- Job: carry motors, flight board and battery of a toy quadcopter. Used dry.
- Datum: floor, midway between front and rear rotors; X nose, Y left, Z up; mm.
- Motors: 7 mm cans, 16 to 16.5 long, at (±50.5, 0), tops z 26.5, and (-2, ±41), tops z 21.5. Two 0.55 leads run inboard from each can's foot.
- Lamps: one on each arm, base 2.5 along it x 2, at (±29, 0), undersides z 20.8, and (-2, ±19.5), undersides z 15.8. Two 0.5 leads run inboard from each.
- Board: underside z 22.8, screwed from below at (±16.5, ±9.3); heads 2.7 across.
- Battery: 41.4 x 22.8, front left corner cut 2.2, top z 19.65 plus 0.15 overtravel. End tabs 15 wide; barbs y ±4.8 to ±6.9, x ±23.6, undersides z 9.2. Finger lips, 6.2 wide, reach x ±25.8.
- Battery connector: 3.6 x 10.4 at (17.2, 1).
- Cover: meets it at z 21, z 16 on the wing arms. Beside each motor hang two clips, crossbar 3.7 below the joint. Its box is 41.8 x 25.8 inside at z 21; two risers, 5.3 wide at x -2, run down from it to the wing arms and reach y ±15.2.
- Worst load: 8 N up or down on one motor.
- Quantity: 100,000 yearly.

Motors, leads and board are laid in from above, so the part is an open tray: a 1.2 mm deck with a bay below and four channel-shaped arms. It is injection moulded in ABS without slides.

The 8 N load sizes the arms. They are 5.3 mm wide with 1.25 mm walls, and deepen from 2.6 mm at the pod to about 4.8 mm at the root of the long arms. That holds the bending stress near 20 MPa along the arm; the root's corners see more.

Three ribs in each cup, 6.84 mm across at the can's foot, crush as they grip it. The cup is drawn out inboard, where the leads climb, and a 1.05 mm slot in the arm pinches the pair.

The bay clears the battery by 0.2 mm a side at the deck. Four square ledges hold its barbs by 0.6 mm, and a 7 mm notch in each end lets the finger lips out.

The model, in CadQuery:

```python
"""Lower frame."""

import math
import cadquery as cq

LONG_ARM, WING_ARM, WING_X, WING_DROP = 50.5, 41, -2, 5
ROTORS = {"front": (LONG_ARM, 0, 0, 0), "left": (WING_X, WING_ARM, WING_DROP, 90), "rear": (-LONG_ARM, 0, 0, 180), "right": (WING_X, -WING_ARM, WING_DROP, 270)}
CLOCKWISE, ANTICLOCKWISE = ("front", "rear"), ("left", "right")  # opposite rotors share a hand, so that it can steer in yaw
WALL, DRAFT, CUP_DRAFT, BORE_DRAFT, PLAY = 1.1, 1, 0.75, 0.55, 0.1
SHUT_OFF_DRAFT = 3.5  # on faces along which a mould's halves shut on each other
SEAM_Z, POD_TOP, POD_BOTTOM = 21, 27.5, 8
POD_D, POD_WALL, FOOT_R, ARM_W = 9.1, 0.9, 1.3, 5.3  # the thinnest wall that the moulds fill, round a 7 mm can
POD_BORE_D, LIP_T, LIP_HOLE_D, CUP_FLOOR_Z = POD_D - 2 * POD_WALL, 1, 4.5, 9.1
MOTOR_GRIP, CUP_RIB_W, CUP_RIB_L = 0.16, 1.4, 6  # three crush ribs in the cup grip the can
ARM_TOP, ARM_BOTTOM, ARM_R, ARM_BLEND_R = 23.3, 18.4, 1.7, 2
ARM_SLOPE, ARM_WALL = 6, 1.25  # the lower half carries the arm; it deepens toward its root, where the bending is greatest
CUP_REACH, CUP_BACK_R = 5.3, 2.6  # the cup is a little egg-shaped under its arm, where the motor's leads come up inside it
CLIP_FROM_ROTOR, CLIP_SLOT = 9.5, 1.05  # pinches the motor's two leads
LOOP_BELOW = 4.7
LOOP_BAR = 1
LOOP_GAP = 0.1
POD_BARB, POD_BARB_W, POD_BARB_L, POD_BARB_PLAY = 0.35, 1.2, 1.6, 0.15
LAMP_FROM_ROTOR = 21.5
LAMP_BASE_L, LAMP_BASE_W, LAMP_BASE_H = 2.5, 2, 1.4  # subminiature LED 2520
PIP_D, PIP_H, PIP_FROM_ROTOR = 1.2, 0.3, 12  # a pip under each anticlockwise blade, and under the arm that it belongs on
BOX_L = 44
BOX_W = 28
BOX_R = 3
RISER_REACH = 15.2
CHEEK_TOP = 23.4
BUTTRESS_W = 9.6
BAY_L, BAY_W, BAY_BOTTOM, BAY_PLAY, DECK_T = 44.4, 25.8, 7.5, 0.2, 1.2
BAY_SIDE_L, BAY_SIDE_Z, BAY_LEAD_IN = 35, 10.2, 0.4  # the side walls end higher than the corners
PORCH_REACH, PORCH_W, PORCH_WALL = 24.9, 18.4, 1.9  # each end of the bay stands out round a tab of the battery
NOTCH_W, NOTCH_TOP, NOTCH_R = 7, 11.5, 2  # the tab's lip stands out through it
DECK_Z = SEAM_Z - DECK_T
POST_X, POST_Y, POST_D = 16.5, 9.3, 5
SCREW_D = 1.4
SCREW_HEAD_D = 2.7
SCREW_SEAT_Z = 21.5
DECK_VENTS, DECK_VENT_W = ((-14.5, 7), (11, 5)), 11  # x, length
GUIDE_XS, GUIDE_L, GUIDE_TOP, PEG_Y = (-8, 11), 4, 22, 3.3  # ribs and pegs that centre the upper frame
STUD_X, STUD_D = 6.5, 1.6  # backs the board up under the button
SPRUE_D = 3
LOWER_SPRUE_AT = (6, 11.2)
POSTS = [(sx * POST_X, sy * POST_Y) for sx in (1, -1) for sy in (1, -1)]
MOTOR_D = 7
MOTOR_L = 16
MOTOR_Z = POD_TOP - LIP_T
BOARD_Z = 22.8
HEADER_X = 17.2
HEADER_Y = 1
HEADER_L = 3.6
HEADER_W = 10.4
CASE_L = 41.4
CASE_W = 22.8
CASE_R = 1.2
CASE_KEY = 2.2
LID_T = 1
LID_SINK = 0.4
OVERTRAVEL = 0.15  # it can be pushed this much past its ledges, so that the barbs spring in
LID_Z = DECK_Z - OVERTRAVEL - LID_T
CASE_TOP = LID_Z + LID_SINK
LATCH_W = 15
LATCH_BARB = 0.6
LATCH_BARB_Y = 4.8
CATCH_Z = 9.2
LEDGE_X = PORCH_REACH - PORCH_WALL


def level(z):
    return cq.Workplane("XY", origin=(0, 0, z))


def lean(height, angle=BORE_DRAFT):
    """How far a drafted wall leans over that height."""
    return height * math.tan(math.radians(angle))


def shut_off(height):
    """How far a face leans over that height where a mould's halves shut on each other."""
    return lean(height, SHUT_OFF_DRAFT)


def arm_place(name):
    x, y, drop, heading = ROTORS[name]
    return cq.Location((x, y, -drop), (0, 0, 1), heading)


def arm_reach(name, along, across):
    """From a rotor to a wall of the centre that lies at x = along for the long arms and at y = across for the wing arms."""
    return LONG_ARM - along if name in CLOCKWISE else WING_ARM - across


def both_sides(half):
    """An outline from the corners of its right half."""
    return half + [(-x, y) for x, y in half[::-1]]


def between(first, last):
    """The solid between two plans."""
    return cq.Workplane("XY").placeSketch(first, last).loft(ruled=True)


def drafted(z, end, length, width, angle, at=(0, 0), radius=0):
    """A block from a rectangle at z to another height, where the draft has narrowed it; a negative angle widens it."""

    def plan(height, inset):
        sketch = cq.Sketch().rect(length - 2 * inset, width - 2 * inset)
        if radius:
            sketch = sketch.vertices().fillet(radius - inset)
        return sketch.moved(cq.Location((at[0], at[1], height)))

    return between(plan(z, 0), plan(end, lean(abs(end - z), angle)))


def keyed_plan(z, length, width, radius, key):
    """A rectangle whose front left corner is cut off, so that the battery goes in one way round only."""
    plan = (
        cq.Sketch()
        .rect(length, width)
        .vertices("<X or <Y")
        .fillet(radius)
        .reset()
        .vertices(">X and >Y")
        .chamfer(key)
        .reset()
    )
    return plan.moved(cq.Location((0, 0, z)))


def pack_plan(z, inset):
    """The battery module's plan, that much inside its case's rim."""
    return keyed_plan(z, CASE_L - 2 * inset, CASE_W - 2 * inset, max(CASE_R - inset, CASE_R / 2), CASE_KEY - inset * (2 - math.sqrt(2)))


def arm_edge(side, distance):
    """Height of an arm's top (side 1) or underside (side -1), that far inboard of its rotor."""
    return ARM_TOP if side > 0 else ARM_BOTTOM - lean(distance - POD_D / 2, ARM_SLOPE)


def arm_bar(inset, side, start, end):
    """The upper (side 1) or lower (side -1) half of an arm between two distances inboard of the rotor; with an inset, the room in it."""
    half = ARM_W / 2 - inset

    def section(distance):
        far = arm_edge(side, distance) - side * inset
        narrow = half - lean(abs(far - SEAM_Z), DRAFT)
        corners = [(-half, SEAM_Z), (half, SEAM_Z), (narrow, far), (-narrow, far), (-half, SEAM_Z)]
        return cq.Sketch().polygon(corners).vertices(">Y" if side > 0 else "<Y").fillet(ARM_R - inset).reset()

    return (
        cq.Workplane("YZ", origin=(-start, 0, 0))
        .placeSketch(section(start), section(end).moved(cq.Location((0, 0, start - end))))
        .loft(ruled=True)
    )


def cup_plan(z, inset):
    """A cup's outline, or that much inside it: round, and drawn out to a smaller round on the inboard side."""
    big, small, apart = POD_D / 2 - inset, CUP_BACK_R - inset, CUP_REACH - CUP_BACK_R
    cos = (big - small) / apart
    sin = math.sqrt(1 - cos ** 2)
    on_big, on_small = ([(x - r * cos, side * r * sin) for side in (1, -1)] for x, r in ((0, big), (-apart, small)))
    plan = (
        cq.Sketch()
        .arc(on_big[0], (big, 0.0), on_big[1])
        .segment(on_big[1], on_small[1])
        .arc(on_small[1], (-apart - small, 0.0), on_small[0])
        .segment(on_small[0], on_big[0])
        .assemble()
    )
    return plan.moved(cq.Location((0, 0, z)))


def pod_cup():
    """Lower half of a pod: a smooth cup with a closed round foot, a barb for each clip and a blend into the arm."""
    r, catch = POD_D / 2, SEAM_Z - LOOP_BELOW + LOOP_BAR + POD_BARB_PLAY
    tip = r + LOOP_GAP + POD_BARB
    cup = between(cup_plan(SEAM_Z, 0), cup_plan(POD_BOTTOM, lean(SEAM_Z - POD_BOTTOM, CUP_DRAFT)))
    cup = cup.faces("<Z").edges().fillet(FOOT_R)
    barbs = (
        cq.Workplane("XZ")
        .polyline([(r - 0.3, catch), (tip, catch), (tip, catch + 0.3), (r - 0.1, catch + POD_BARB_L), (r - 0.3, catch + POD_BARB_L)])
        .close()
        .revolve(360, (0, 0, 0), (0, 1, 0))
        .intersect(cq.Workplane("XY").box(POD_BARB_W, 2 * POD_D, SEAM_Z, centered=(True, True, False)))
    )
    on_arm = (-CUP_REACH - ARM_BLEND_R, arm_edge(-1, CUP_REACH + ARM_BLEND_R) + 0.1)
    on_cup = (0.4 - CUP_REACH, ARM_BOTTOM - ARM_BLEND_R - 0.5)
    blend = (
        cq.Workplane("XZ")
        .moveTo(*on_arm)
        .radiusArc(on_cup, 1.5 * ARM_BLEND_R)
        .lineTo(-r, on_cup[1])
        .lineTo(-r, ARM_BOTTOM + 0.5)
        .lineTo(on_arm[0], ARM_BOTTOM + 0.5)
        .close()
        .extrude(ARM_W / 2 - ARM_R, both=True)
    )
    return cup.union(barbs).union(blend)


def cup_room():
    """Room for the motor and its leads; three ribs with a lead-in grip the can"""
    mouth, grip, tail = POD_BORE_D / 2, MOTOR_D / 2 - MOTOR_GRIP / 2, MOTOR_Z - MOTOR_L
    rib_top = tail + CUP_RIB_L
    room = between(cup_plan(SEAM_Z, POD_WALL), cup_plan(CUP_FLOOR_Z, POD_WALL + lean(SEAM_Z - CUP_FLOOR_Z, CUP_DRAFT)))
    room = room.union(cq.Workplane(obj=cq.Solid.makeCone(mouth - 0.1, mouth + 0.2, 0.45, (0, 0, SEAM_Z - 0.45))))
    ribs = (
        cq.Workplane("XZ")
        .polyline([(grip - lean(tail - CUP_FLOOR_Z), CUP_FLOOR_Z), (mouth, CUP_FLOOR_Z), (mouth, rib_top + 1), (grip + lean(CUP_RIB_L), rib_top)])
        .close()
        .revolve(360, (0, 0, 0), (0, 1, 0))
        .intersect(
            level(CUP_FLOOR_Z)
            .polarArray(mouth, 0, 360, 3)
            .rect(2 * POD_WALL, CUP_RIB_W)
            .extrude(SEAM_Z - CUP_FLOOR_Z, taper=DRAFT)
        )
    )
    return room.cut(ribs)


def arm_room(name):
    """The channel in a lower arm. Two clips hold the motor's leads down in it, and the inner one is the lamp's seat."""
    end, floor = arm_reach(name, PORCH_REACH, BAY_W / 2), BAY_SIDE_Z
    end_plane = cq.Plane(origin=(-end, 0, SEAM_Z), xDir=(0, 1, 0), normal=(1, 0, lean(1, DRAFT)))
    room = arm_bar(ARM_WALL, -1, LIP_HOLE_D / 2, end).intersect(
        cq.Workplane(end_plane).rect(2 * LONG_ARM, 2 * LONG_ARM).extrude(LONG_ARM)
    )
    slot = (
        cq.Workplane("YZ")
        .polyline(both_sides([(CLIP_SLOT / 2 - lean(SEAM_Z - floor), floor), (CLIP_SLOT / 2, SEAM_Z - 0.3), (CLIP_SLOT / 2 + 0.3, SEAM_Z)]))
        .close()
        .extrude(LONG_ARM, both=True)
    )
    for distance, length in ((CLIP_FROM_ROTOR, WALL), (LAMP_FROM_ROTOR - 0.4, LAMP_BASE_L + 1)):
        room = room.cut(drafted(SEAM_Z, floor, length, ARM_W, -BORE_DRAFT, at=(-distance, 0)).cut(slot))
    room = room.union(
        cq.Workplane("XY", origin=(-LAMP_FROM_ROTOR - PLAY, 0, ARM_TOP - WALL - LAMP_BASE_H))
        .box(LAMP_BASE_L + 3 * PLAY, LAMP_BASE_W + PLAY, LAMP_BASE_H, centered=(True, True, False))
    )
    if name in CLOCKWISE:
        # a ramp leads up onto the deck
        room = room.union(
            cq.Workplane("XZ")
            .polyline([(0.05 - end, SEAM_Z - WALL), (0.05 - end, SEAM_Z), (-end - 3, SEAM_Z)])
            .close()
            .extrude(ARM_W / 2 - ARM_WALL - PLAY / 2, both=True)
        )
    return room


def wing_buttress():
    """Two cheeks on the bay's wall carry a wing arm up to the deck, with the riser between them; +X is outboard of the centre."""
    inner, foot = BAY_W / 2 - WALL / 2, arm_edge(-1, WING_ARM - BAY_W / 2) - WING_DROP - 0.2
    outer = RISER_REACH + PLAY
    buttress = drafted(SEAM_Z, foot, outer - inner, BUTTRESS_W, BORE_DRAFT, at=((inner + outer) / 2, 0))
    return buttress.faces("<Z").edges("|X").fillet(ARM_R)


def riser_slot():
    """The room between a buttress's cheeks."""
    return drafted(SEAM_Z - WING_DROP, SEAM_Z, ARM_W, ARM_W + 2 * PLAY, -SHUT_OFF_DRAFT, at=(BAY_W / 2 + ARM_W / 2, 0))


def barb_grooves():
    """Four grooves down the bay's ends, open through the deck; their floors are the ledges that the battery's barbs lie on."""
    inner, outer = LATCH_BARB_Y - BAY_PLAY, latch_half(CATCH_Z) + BAY_PLAY
    near, far = LEDGE_X - 0.5, LEDGE_X + LATCH_BARB + PLAY
    wider, deeper = shut_off(SEAM_Z - CATCH_Z), lean(SEAM_Z - CATCH_Z)
    groove = (
        level(CATCH_Z)
        .moveTo((near + far) / 2, (inner + outer) / 2)
        .rect(far - near, outer - inner)
        .workplane(offset=SEAM_Z - CATCH_Z)
        .moveTo((near - wider + far + deeper) / 2, (inner + outer) / 2)
        .rect(far + deeper - near + wider, outer - inner + 2 * wider)
        .loft(ruled=True)
    )
    return groove.mirror("YZ", union=True).mirror("XZ", union=True)


def latch_half(z):
    """Half the width of a battery tab at that height."""
    return LATCH_W / 2 - shut_off(CASE_TOP - z)


# deck, with the battery bay under it
frame = level(DECK_Z).box(BOX_L, BOX_W, DECK_T, centered=(True, True, False)).edges("|Z").fillet(BOX_R)
for length, width, radius in ((BAY_L, BAY_W, 2), (2 * PORCH_REACH, PORCH_W, 1)):
    frame = frame.union(drafted(SEAM_Z, BAY_BOTTOM, length, width, BORE_DRAFT, radius=radius))
wing_roots = [cq.Location((WING_X, 0, 0), (0, 0, 1), heading) for heading in (90, 270)]
for root in wing_roots:
    frame = frame.union(wing_buttress().val().moved(root))

# arms and cups
cup, motor_room = pod_cup().val(), cup_room().val()
for name in ROTORS:
    place = arm_place(name)
    bar = arm_bar(0, -1, POD_D / 4, arm_reach(name, PORCH_REACH - WALL / 2, BAY_W / 2 - WALL / 2))
    frame = (
        frame.union(cup.moved(place))
        .union(bar.val().moved(place))
        .cut(motor_room.moved(place))
        .cut(arm_room(name).val().moved(place))
    )
for name in ANTICLOCKWISE:
    pip = cq.Solid.makeCone(PIP_D / 2 - 0.15, PIP_D / 2, 2 * PIP_H, (-PIP_FROM_ROTOR, 0, arm_edge(-1, PIP_FROM_ROTOR) - PIP_H))
    frame = frame.union(pip.moved(arm_place(name)))
for root in wing_roots:
    frame = frame.cut(riser_slot().val().moved(root))

# the bay's room, and its lead-in
frame = frame.cut(between(pack_plan(DECK_Z, -BAY_PLAY), pack_plan(BAY_BOTTOM, -BAY_PLAY - lean(DECK_Z - BAY_BOTTOM))))
frame = frame.cut(drafted(DECK_Z, BAY_BOTTOM, 2 * LEDGE_X - 2 * lean(DECK_Z - CATCH_Z), LATCH_W + 2 * BAY_PLAY, -BORE_DRAFT))
rim = frame.faces(cq.selectors.BoxSelector((-BOX_L, -BOX_W / 2, BAY_BOTTOM - 0.01), (BOX_L, BOX_W / 2, BAY_BOTTOM + 0.01))).val()
frame = frame.newObject(rim.innerWires()[0].Edges()).chamfer(BAY_LEAD_IN)
frame = frame.cut(
    cq.Workplane("XZ")
    .polyline(both_sides([(BAY_SIDE_L / 2, BAY_BOTTOM), (BAY_SIDE_L / 2 - (BAY_SIDE_Z - BAY_BOTTOM), BAY_SIDE_Z)]))
    .close()
    .extrude(BAY_W / 2, both=True)
)

# finger notches and ledges at the ends
corners = both_sides([(NOTCH_W / 2, BAY_BOTTOM), (NOTCH_W / 2 - lean(NOTCH_TOP - BAY_BOTTOM, DRAFT), NOTCH_TOP)])
notch = cq.Sketch().polygon(corners + corners[:1]).vertices(">Y").fillet(NOTCH_R).reset()
frame = frame.cut(cq.Workplane("YZ").placeSketch(notch).extrude(PORCH_REACH, both=True))
frame = frame.cut(barb_grooves())

# windows for the battery header, which takes its side loads there, and for cooling air
frame = frame.cut(drafted(DECK_Z, SEAM_Z, HEADER_L + 2 * PLAY, HEADER_W + 2 * PLAY, -5, at=(HEADER_X, HEADER_Y)))
for x, length in DECK_VENTS:
    frame = frame.cut(drafted(DECK_Z, SEAM_Z, length, DECK_VENT_W, -5, at=(x, 0), radius=1.5))

# posts with sunk screw seats
for x, y in POSTS:
    frame = (
        frame.union(cq.Solid.makeCone(POST_D / 2, POST_D / 2 - 0.05, BOARD_Z - SEAM_Z, (x, y, SEAM_Z)))
        .cut(cq.Solid.makeCone(SCREW_HEAD_D / 2 + 0.15, SCREW_HEAD_D / 2 + 0.12, SCREW_SEAT_Z - DECK_Z, (x, y, DECK_Z)))
        .cut(cq.Solid.makeCylinder(SCREW_D / 2 + 0.1, BOARD_Z - DECK_Z, (x, y, DECK_Z)))
    )

# ribs centre the upper frame across, and pegs along; the pegs also locate the board by its notches
frame = frame.union(
    level(SEAM_Z)
    .pushPoints([(x, side * (BOX_W / 2 - 1.5 * WALL - PLAY)) for x in GUIDE_XS for side in (1, -1)])
    .rect(GUIDE_L, WALL)
    .extrude(GUIDE_TOP - SEAM_Z, taper=6)
)
frame = frame.union(
    level(SEAM_Z)
    .rarray(BOX_L - 3 * WALL - 2 * PLAY, 2 * PEG_Y, 2, 2)
    .rect(WALL, WALL)
    .extrude(CHEEK_TOP - SEAM_Z, taper=2)
)

# cheeks stiffen the long arms' roots
near, far = BOX_L / 2 + PLAY, PORCH_REACH - PLAY
frame = frame.union(
    level(SEAM_Z)
    .rarray(near + far, ARM_W + 2 * PLAY + WALL, 2, 2)
    .rect(far - near, WALL)
    .extrude(CHEEK_TOP - SEAM_Z, taper=DRAFT)
)

# the sprue's stub stands in a notch of the board's edge
for (x, y), d, top in ((LOWER_SPRUE_AT, SPRUE_D, CHEEK_TOP), ((STUD_X, 0), STUD_D, BOARD_Z - PLAY)):
    frame = frame.union(cq.Solid.makeCone(d / 2 + 0.1, d / 2, top - SEAM_Z, (x, y, SEAM_Z)))

result = frame
```
